Design the upper housing of a small gearmotor. It closes the gear room, holds the upper shaft ends and mounts the unit on a panel. 20,000 a year.

Datum: output axis x = y = 0, z up from the unit's base.

- Lower housing: seam z 22.5, 19.9 x 40.4 mm, centred on y -10; its 1 mm lips have outer faces at x ±8.9, y 9.15 and -29.15.
- Four 2 mm thread-forming screws enter 5.1 mm at x ±7.8, y 8.05 and -28.05.
- Output bearing: 10 x 3 mm, z 35.2 to 38.2, 74 N. The 5.9 mm shaft passes up; above z 39.2 is the wheel's room.
- Gear pins: 2 mm at y -11.25 (77 N) and 1.5 mm at y -20.55 (32 N), both ending at z 36.8. Their gears stop at z 34.9.
- Largest gear: 17.2 mm across, on the output axis, to z 31.6.
- Panel: face z 27.5, opening 41 x 20.5 mm, M4 screws on 10 x 49.5 mm, both centred on y -10.
- Label: 16.4 x 10.7 mm.

One moulding in PA6-GF30 can carry the bearing, both pins and the panel ears, so their positions come from one tool. It parts at the underside of the ears, where the body is widest at 20 x 40.5 mm, and tapers both ways.

Walls start at 1 mm, which leaves the 17.2 mm gear about 0.3 mm a side. The roof is 1.3 mm. The bearing is pressed into a 9.97 mm pocket up to a shoulder, inside a conical boss that ends at z 39.2. On 10 x 3 mm, 74 N is only 2.5 MPa.

The pin sockets have 1 mm walls, and a 0.8 mm web joins them under the roof. Their ends are the gears' stop faces, and their holes run 0.3 mm past the pins so that the cover seats on its seam.

The ears are 2.5 mm thick with a rib along the middle. Corner posts have 1.75 mm pilot holes for the screws. A level platform with a shallow recess takes the label.

The part in build123d (millimetres):

```python
"""Top cover."""

from math import radians, tan
from typing import NamedTuple
from build123d import *

case_w, case_l, corner_r = 20, 40.5, 1.5
case_y = -10  # middle of the case
deck_z = 22.5
roof_z, panel_z, boss_z = 37.9, 38.2, 39.2  # heights
cover_draft, case_draft, lip_draft = 1, 0.5, 3
cover_wall, roof_t = 1, 1.3
room_r, root_r, web_t = 0.7, 0.35, 0.8  # inside corners and ribs
ear_z, ear_t = 27.5, 2.5  # the case is widest under its ears
crease_y, crease_r, near_slope, far_slope = 3.7, 2, 30, 11
roof_edge_r, bevel = 0.3, 0.18
panel_w, panel_end_y, panel_r = 18, 9.3, 0.9
platform_y, platform_l, platform_h, platform_r, platform_lean = -13.65, 13.1, 3.6, 1, 25
tongue_r, tongue_blend, groove_w = 2.6, 0.6, 1.1
boss_d, boss_h, boss_lean, shaft_hole_d = 12.5, 4.8, 35, 6.4
label_w, label_l, label_r, label_y = 16.4, 10.7, 0.8, -20.15
recess_depth = 0.2
recess_play = 0.1
ear_w, ear_span, ear_r, ear_edge_r = 18.7, 54.5, 2.6, 0.15
mount_pitch_x, mount_pitch_y, mount_d, mouth_w = 10, 49.5, 4.5, 2
rib_w, rib_setback, rib_r = 1.5, 1.1, 0.4
rib_root_h, rib_tip_h = 2, 0.6
screw_pitch = 0.6
screw_inset = 2.2
post_r = 2
screw_clear_d, screw_pilot_d, screw_pilot_depth = 2.2, 1.75, 10.5
screw_x, screw_y = case_w / 2 - screw_inset, case_l / 2 - screw_inset
corners = [(1, 1), (-1, -1), (-1, 1), (1, -1)]
screw_places = [(i * screw_x, case_y + j * screw_y) for i, j in corners]


class Teeth(NamedTuple):
    """Involute spur teeth; backlash is what the tooth is thinned by on its pitch circle."""

    module: float
    count: int
    shift: float
    backlash: float
    pressure_angle: float = 20

    @property
    def pitch_d(self):
        return self.module * self.count

    @property
    def tip_d(self):
        return self.module * (self.count + 2 + 2 * self.shift)

    @property
    def root_d(self):
        return self.module * (self.count - 2.5 + 2 * self.shift)


first_pinion = second_pinion = Teeth(0.3, 12, 0.3, 0.01)  # tips 0.4 modules wide, for their hard case
second_wheel = third_wheel = Teeth(0.3, 50, -0.3, 0.07)
third_pinion, output_wheel = Teeth(0.5, 12, 0.3, 0.02), Teeth(0.5, 33, -0.3, 0.06)
middle_y = -(third_pinion.pitch_d + output_wheel.pitch_d) / 2
far_y = middle_y - (first_pinion.pitch_d + second_wheel.pitch_d) / 2
middle_pin_d, middle_pin_l, far_pin_d, far_pin_l = 2, 18, 1.5, 11
pin_top_z = 36.8
pin_lead = 0.2
pin_boss_wall = 1
middle_pin_z, far_pin_z = pin_top_z - middle_pin_l, pin_top_z - far_pin_l
tower_z = 27.4
end_play, grease_film = 0.3, 0.05  # each shaft floats between two mouldings, and lies on grease
face_gap = end_play + 0.4  # between gears that overlap; 0.4 is left when one floats up to the other
first_wheel_w = 1.2
second_wheel_w = 1.3
third_wheel_w = 2.4
output_wheel_w = 4.5
stub_lead = 0.3
first_z = deck_z + grease_film
first_wheel_z = first_z + stub_lead
second_wheel_z = first_wheel_z + first_wheel_w + face_gap
third_z = output_wheel_z = second_wheel_z + second_wheel_w + face_gap
third_wheel_z = output_wheel_z + output_wheel_w + face_gap
gear_top_z = third_wheel_z + third_wheel_w + stub_lead
cover_thrust_z = gear_top_z + end_play - grease_film
deck_seats = [(middle_y, middle_pin_d, deck_z, middle_pin_z), (far_y, far_pin_d, tower_z, far_pin_z)]  # y, pin, mouth, floor


class Bearing(NamedTuple):
    """A shielded miniature ball bearing."""

    bore: float
    outer_d: float
    inner_ring_d: float
    shield_d: float


upper_bearing = Bearing(6, 10, 7.2, 8.8)
bearing_w = 3
bearing_boss_wall, bearing_lead, seat_press, bearing_relief = 1.2, 0.3, 0.03, 0.15
upper_bearing_z = 35.2
UP = (Align.CENTER, Align.CENTER, Align.MIN)
DOWN = (Align.CENTER, Align.CENTER, Align.MAX)


def level(z, y=case_y):
    """A horizontal sketch plane, centred on the case unless y is given."""
    return Plane(origin=(0, y, z))


def lean(height, angle=cover_draft):
    return height * tan(radians(angle))


def turned(points):
    """The half section of a round piece, from (diameter, z) points."""
    with BuildSketch(Plane.XZ) as section:
        with BuildLine():
            Polyline([(d / 2, z) for d, z in points], close=True)
        make_face()
    return section.sketch


def sides(part):
    return [f for f in part.faces() if abs(f.normal_at().Z) < 0.01]


def drafted(plan, height, angle, end_r=0):
    """A horizontal sketch extruded up or down, its sides leaning in by angle, its far edge rounded by end_r."""
    neutral = Plane(origin=plan.faces()[0].center(), z_dir=(0, 0, height))
    with BuildPart() as prism:
        extrude(plan, amount=abs(height), dir=neutral.z_dir)
        draft(sides(prism), neutral, angle)
        if end_r:
            fillet(prism.faces().sort_by(Axis(neutral.origin, neutral.z_dir))[-1].edges(), end_r)
    return prism.part


def room_plan(width, length, radius, z):
    """The inside of a case moulding, with a post round each corner screw."""
    with BuildSketch(level(z)) as plan:
        Rectangle(width, length)
        with GridLocations(2 * (screw_x + radius), 2 * (screw_y + radius), 2, 2):
            RectangleRounded(4 * radius, 4 * radius, radius, mode=Mode.SUBTRACT)
        fillet([v for v in plan.vertices() if abs(v.X) > width / 2 - 0.01 or abs(v.Y) > length / 2 - 0.01], room_r)
    return plan.sketch


def roof_section(top_z, near_y=crease_y):
    """All that lies under the roof, from the side: level in the middle, falling to both ends."""
    near_end, far_end = case_y + case_l / 2 + 1, case_y - case_l / 2 - 1
    with BuildSketch(Plane.YZ) as section:
        with BuildLine():
            Polyline(
                (near_end, deck_z), (near_end, top_z - lean(near_end - near_y, near_slope)), (near_y, top_z),
                (platform_y, top_z), (far_end, top_z - lean(platform_y - far_end, far_slope)), (far_end, deck_z), close=True,
            )
        make_face()
        fillet(section.vertices().group_by(Axis.Y)[-1].sort_by(Axis.X)[-1], crease_r)
    return section.sketch


def platform_plan(z):
    """The label platform's outline at height z; its far end leans."""
    length = platform_l + lean(panel_z - z, platform_lean)
    width = panel_w + 2 * lean(panel_z - z, lip_draft)
    with BuildSketch(level(z, platform_y - length / 2)) as plan:
        Rectangle(width, length)
        fillet(plan.vertices().group_by(Axis.Y)[0], platform_r)
    return plan.sketch


def rim(faces):
    """The edges round a patch of faces."""
    return [e for f in faces for e in f.edges() if sum(e in g.edges() for g in faces) == 1]


def top_faces(part):
    return [f for f in part.faces() if f.normal_at().Z > 0.7]


def roof_panel():
    """The low panel round the output boss; it follows the roof and stops a groove short of the platform."""
    with BuildPart() as panel:
        with BuildSketch(level(ear_z + ear_t, platform_y)) as plan:
            with Locations((0, groove_w - bevel)):
                Rectangle(panel_w + 2 * bevel, panel_end_y - platform_y - groove_w + 2 * bevel, align=(Align.CENTER, Align.MIN))
            fillet(plan.vertices().group_by(Axis.Y)[-1], panel_r)
            Circle(tongue_r + groove_w - bevel, mode=Mode.SUBTRACT)
        extrude(amount=boss_z - ear_z)
        extrude(roof_section(panel_z), amount=case_w, both=True, mode=Mode.INTERSECT)
        chamfer(rim(top_faces(panel)), bevel)
    return panel.part


def label_platform():
    """Level over the falling roof, with a half-round tongue toward the output."""
    with BuildPart() as platform:
        loft([platform_plan(panel_z - platform_h), platform_plan(panel_z)])
        with BuildSketch(level(panel_z, platform_y)) as tongue:
            Rectangle(4 * tongue_r, 2 * tongue_r, align=(Align.CENTER, Align.MAX))
            Circle(tongue_r)
            fillet([v for v in tongue.vertices() if abs(v.X) < 1.5 * tongue_r], tongue_blend)
        extrude(amount=-roof_t)
        chamfer(rim(top_faces(platform)), bevel)
        with BuildSketch(level(panel_z, label_y)):
            RectangleRounded(label_w + 2 * recess_play, label_l + 2 * recess_play, label_r + recess_play)
        extrude(amount=-recess_depth, mode=Mode.SUBTRACT)
    return platform.part


def cover_room():
    """The gear room in the top cover."""
    ceiling_z = roof_z - roof_t
    with BuildPart() as room:
        add(drafted(room_plan(case_w - 2 * cover_wall, case_l - 2 * cover_wall, post_r, deck_z), roof_z - deck_z, case_draft))
        extrude(roof_section(ceiling_z, crease_y - lean(roof_t, near_slope / 2)), amount=case_w, both=True, mode=Mode.INTERSECT)
        fillet(rim(top_faces(room)), root_r)
        with BuildSketch(level(ceiling_z - platform_h, label_y), mode=Mode.PRIVATE) as plan:
            RectangleRounded(panel_w - 2 * roof_t, label_l + 2 * recess_depth, platform_r)
        add(drafted(plan.sketch, platform_h + recess_depth, lip_draft, root_r))
    return room.part


def ears():
    """Both ears as one plate, with their open holes and the rib along their middle."""
    tip, root = ear_span / 2 - rib_setback, case_l / 2 - cover_wall / 2
    with BuildPart() as rib:
        with BuildSketch(Plane.YZ.shift_origin((0, case_y, ear_z + ear_t))):
            Polygon((-tip, 0), (tip, 0), (tip, rib_tip_h), (root, rib_root_h), (-root, rib_root_h), (-tip, rib_tip_h), align=None)
        extrude(amount=rib_w / 2, both=True)
        fillet(rib.edges().filter_by(Axis.Z), rib_r)
        fillet(rim(top_faces(rib)), roof_edge_r)
    with BuildPart() as plate:
        with BuildSketch(level(ear_z)) as plan:
            RectangleRounded(ear_w, ear_span, ear_r)
            with GridLocations(mount_pitch_x, mount_pitch_y, 2, 2):
                Circle(mount_d / 2, mode=Mode.SUBTRACT)
            with GridLocations(mount_pitch_x, ear_span, 2, 2):
                Rectangle(mouth_w, mount_d, mode=Mode.SUBTRACT)
            fillet([v for v in plan.vertices() if abs(abs(abs(v.X) - mount_pitch_x / 2) - mouth_w / 2) < 0.01], ear_edge_r + 0.05)
        extrude(amount=ear_t)
        fillet(rim(top_faces(plate)), ear_edge_r)
        add(rib.part)
    return plate.part


seat_d, seat_z, shield_d = upper_bearing.outer_d - seat_press, upper_bearing_z + bearing_w, upper_bearing.shield_d
with BuildPart() as cover:
    # Skirt, walls and roof
    with BuildSketch(level(ear_z), mode=Mode.PRIVATE) as plan:
        RectangleRounded(case_w, case_l, corner_r)
    add(drafted(plan.sketch, deck_z - ear_z, case_draft))
    add(drafted(plan.sketch, boss_z - ear_z, cover_draft))
    extrude(roof_section(roof_z), amount=case_w, both=True, mode=Mode.INTERSECT)
    fillet(rim(top_faces(cover)), roof_edge_r)

    # Panel, label platform, the conical output boss that runs out on the slope, and the ears
    add(roof_panel())
    add(label_platform())
    with Locations(level(boss_z, 0)):
        Cone(boss_d / 2 + lean(boss_h, boss_lean), boss_d / 2, boss_h, align=DOWN)
    add(ears())

    # Gear room, with the bearing pocket and the two pin sockets
    add(cover_room(), mode=Mode.SUBTRACT)
    with Locations(level(upper_bearing_z, 0)):
        Cylinder(seat_d / 2 + bearing_boss_wall, roof_z - upper_bearing_z, align=UP)
    buried_z = roof_z - roof_t / 2
    with BuildSketch(level(buried_z, (middle_y + far_y) / 2)):
        Rectangle(web_t, middle_y - far_y)
    extrude(amount=upper_bearing_z - buried_z)
    for y, pin_d, *_ in deck_seats:
        with Locations(Plane(origin=(0, y, cover_thrust_z), z_dir=(0, 0, -1))):
            Cylinder(pin_d / 2 + pin_boss_wall, buried_z - cover_thrust_z, align=DOWN)
            CounterSinkHole(pin_d / 2, pin_d / 2 + pin_lead, pin_top_z + end_play - cover_thrust_z, 90)
    revolve(turned([
        (0, upper_bearing_z), (seat_d + 2 * bearing_lead, upper_bearing_z),
        (seat_d, upper_bearing_z + bearing_lead), (seat_d, seat_z), (shield_d, seat_z), (shield_d, seat_z + bearing_relief),
        (shaft_hole_d, seat_z + bearing_relief), (shaft_hole_d, boss_z), (0, boss_z),
    ]), Axis.Z, mode=Mode.SUBTRACT)

    # Pilot holes of the case screws
    with Locations(*[Plane(origin=(x, y, deck_z), z_dir=(0, 0, -1)) for x, y in screw_places]):
        taper = lean(screw_pilot_depth, case_draft)
        Cone(screw_pilot_d / 2 - taper, screw_pilot_d / 2, screw_pilot_depth, align=DOWN, mode=Mode.SUBTRACT)
        Cone(screw_pilot_d / 2 - taper, screw_clear_d / 2, screw_pitch / 2, align=DOWN, mode=Mode.SUBTRACT)

result = cover.part
```
